One shaft carries a motor's armature and drives a plastic gear wheel. It runs at 3200 rpm and must last 43 million turns. 30,000 a year.

Positions are along the shaft from the wheel's axis, which passes 24 mm to the side.
- Wheel: 32 teeth, module 1.25, helix 9.7°, right-hand, pressure angle 20°, tip diameter 42.5 mm, face 11 mm. Its teeth are 0.6 mm thicker than half a pitch.
- Tip bush: 5 mm bore, from -25 to -17 mm.
- Ball bearings: 10 mm bore, at 22.9 to 30.9 and 108 to 116 mm. The first is already in the housing when the shaft is pushed through it, tip first.
- Commutator: 11.95 mm bore, 32 to 47 mm. Armature pack: 11.95 mm bore, 55.5 to 98.5 mm. Both need a stop.
- Load: 0.29 N m; at the wheel, 360 N along the shaft and 130 N pushing it away; briefly a quarter more.

The worm must pass through a 10 mm bearing, so it is 9.9 mm outside. The wheel's tip fixes the other limit: with 0.2 mm of clearance the root is 5.1 mm. So slim a core calls for 42CrMo4. The shaft is turned in one piece, worm and tip are induction hardened, and the flanks are polished to spare the plastic.

The worm has one start with a lead of 3.98 mm. Its thread is thin, to make room for the wheel's thick teeth and 0.16 mm of backlash. Behind it a plain run-out 6 mm long, also 5.1 mm thick, steps up to the 10 mm seat. Every turn bends this place to and fro, so the step has a 1.5 mm fillet.

The tip is 4.94 mm for its bush. Between the bearings the shaft is 12 mm thick, with a 13 mm collar from 47 to 55.5 mm, against which commutator and pack are pressed. Left plain, their seats would be only 0.05 mm larger than the 11.95 mm bores; 0.02 mm of tolerance on seat and bore alike would leave 0.01 mm, too little to trust in a hot motor. So both seats get a fine straight knurl before the pressing, from 32 to 46 mm and from 56.5 to 98.5 mm, rolled up to 12.05 ± 0.02 mm over its ridges. It stops 1 mm short of the collar, to leave room for the rolls. The program draws the seats at the 12 mm they are turned to, and calls for the knurl in a comment.

The part in build123d (millimetres):

```python
"""Worm shaft."""

import math
from build123d import *

WORM_CENTRES = 24
LEAD_IN = 0.5
MODULE, WHEEL_TEETH, HELIX, PRESSURE_ANGLE, BACKLASH = 1.25, 32, 9.7, 20, 0.16
TOOTH_EXTRA = 0.6  # the plastic teeth are thicker than half a pitch, and the steel thread is thinner
WHEEL_PITCH_D = MODULE * WHEEL_TEETH / math.cos(math.radians(HELIX))
WHEEL_D, WORM_D, TIP_CLEARANCE = 42.5, 9.9, 0.2  # the worm passes through its bearing
WORM_PITCH_D = 2 * WORM_CENTRES - WHEEL_PITCH_D
WORM_LEAD = math.pi * WHEEL_PITCH_D / WHEEL_TEETH
WORM_ROOT_D = 2 * (WORM_CENTRES - TIP_CLEARANCE) - WHEEL_D
WORM_GROOVE = WORM_LEAD / 2 + TOOTH_EXTRA + BACKLASH
MOTOR_BEARING, MOTOR_BEARING_X = (10, 26, 8), (22.9, 108)  # 6000
TIP_BUSH = (5, 9, 8)
TIP_PLAY, TIP_X = 0.06, -24.5
WORM_X, WORM_RELIEF = (-16, 10), 6
WORM_FILLET = 1.5  # at the shoulder behind the run-out, which bends to and fro with every turn
SHAFT_D = 12  # as turned; the seats of commutator and pack then get a straight knurl, 12.05 over its ridges, before the pressing
SHAFT_COLLAR_D = 13
STACK_X = 57
INSULATOR_T = 1.5
HEAD_H = (8.5, 7.5)
COMMUTATOR_L = 15
COMMUTATOR_X = STACK_X - INSULATOR_T - HEAD_H[0] - COMMUTATOR_L


def tan(degrees):
    return math.tan(math.radians(degrees))


def outline(points, plane=Plane.XY):
    """A closed sketch through the points."""
    turn = sum(a[0] * b[1] - a[1] * b[0] for a, b in zip(points, [*points[1:], points[0]]))
    with BuildSketch(plane) as sketch:
        Polygon(*(points if turn > 0 else points[::-1]), align=None)
    return sketch.sketch


def half_section(points):
    """Half of a round piece's section, from (radius, z) points."""
    return outline(points, Plane.XZ)


def thread_turn(lead, pitch_d, width, angle, inner_d, outer_d, opens, z):
    """One right-hand turn of a thread's groove, which widens outward (opens = 1) or inward (-1); it starts on +x at z."""
    half = [width / 2 + opens * (d - pitch_d) / 2 * tan(angle / 2) for d in (inner_d, outer_d)]
    with BuildPart() as turn:
        with BuildLine() as path:
            Helix(lead, lead, pitch_d / 2, center=(0, 0, z))
        sweep(half_section([(inner_d / 2, z - half[0]), (outer_d / 2, z - half[1]), (outer_d / 2, z + half[1]), (inner_d / 2, z + half[0])]), path.line, is_frenet=True)
    return turn.part


SHAFT_END = MOTOR_BEARING_X[1] + MOTOR_BEARING[2]
SHAFT_SHOULDER = MOTOR_BEARING_X[0] + MOTOR_BEARING[2]
SHAFT_COLLAR_X = (COMMUTATOR_X + COMMUTATOR_L, STACK_X - INSULATOR_T)


def shaft_profile():
    """The worm shaft's turned outline as (radius, z), from the tip to the rear end."""
    tip, worm, root, seat, body = (TIP_BUSH[0] - TIP_PLAY) / 2, WORM_D / 2, WORM_ROOT_D / 2, MOTOR_BEARING[0] / 2, SHAFT_D / 2
    relief_end, collar, (left, right) = WORM_X[1] + WORM_RELIEF, SHAFT_COLLAR_D / 2, SHAFT_COLLAR_X
    return [(tip - LEAD_IN, TIP_X), (tip, TIP_X + LEAD_IN), (tip, WORM_X[0]), (worm - 1, WORM_X[0]), (worm, WORM_X[0] + 1), (worm, WORM_X[1]), (root, WORM_X[1]), (root, relief_end), (seat - LEAD_IN, relief_end),
            (seat, relief_end + LEAD_IN), (seat, SHAFT_SHOULDER), (body - 0.3, SHAFT_SHOULDER), (body, SHAFT_SHOULDER + 0.3), (body, left), (collar, left), (collar, right), (body, right),
            (body, MOTOR_BEARING_X[1] - 0.3), (body - 0.3, MOTOR_BEARING_X[1]), (seat, MOTOR_BEARING_X[1]), (seat, SHAFT_END - LEAD_IN), (seat - LEAD_IN, SHAFT_END)]


turn = thread_turn(WORM_LEAD, WORM_PITCH_D, WORM_GROOVE, 2 * PRESSURE_ANGLE, WORM_ROOT_D + 0.02, WORM_D + 0.3, 1, 0)
with BuildPart() as shaft:
    revolve(half_section([(0, TIP_X), *shaft_profile(), (0, SHAFT_END)]), Axis.Z)
    shoulder = shaft.edges().filter_by(GeomType.CIRCLE).group_by(Axis.Z).group(WORM_X[1] + WORM_RELIEF)
    fillet(shoulder.sort_by(SortBy.RADIUS)[0], WORM_FILLET)
    for k in range(math.floor(WORM_X[0] / WORM_LEAD) - 1, math.ceil(WORM_X[1] / WORM_LEAD) + 1):
        add(Pos(0, 0, k * WORM_LEAD) * turn if (k + 1.5) * WORM_LEAD < WORM_X[1] + WORM_RELIEF else [], mode=Mode.SUBTRACT, clean=False)

result = shaft.part
```
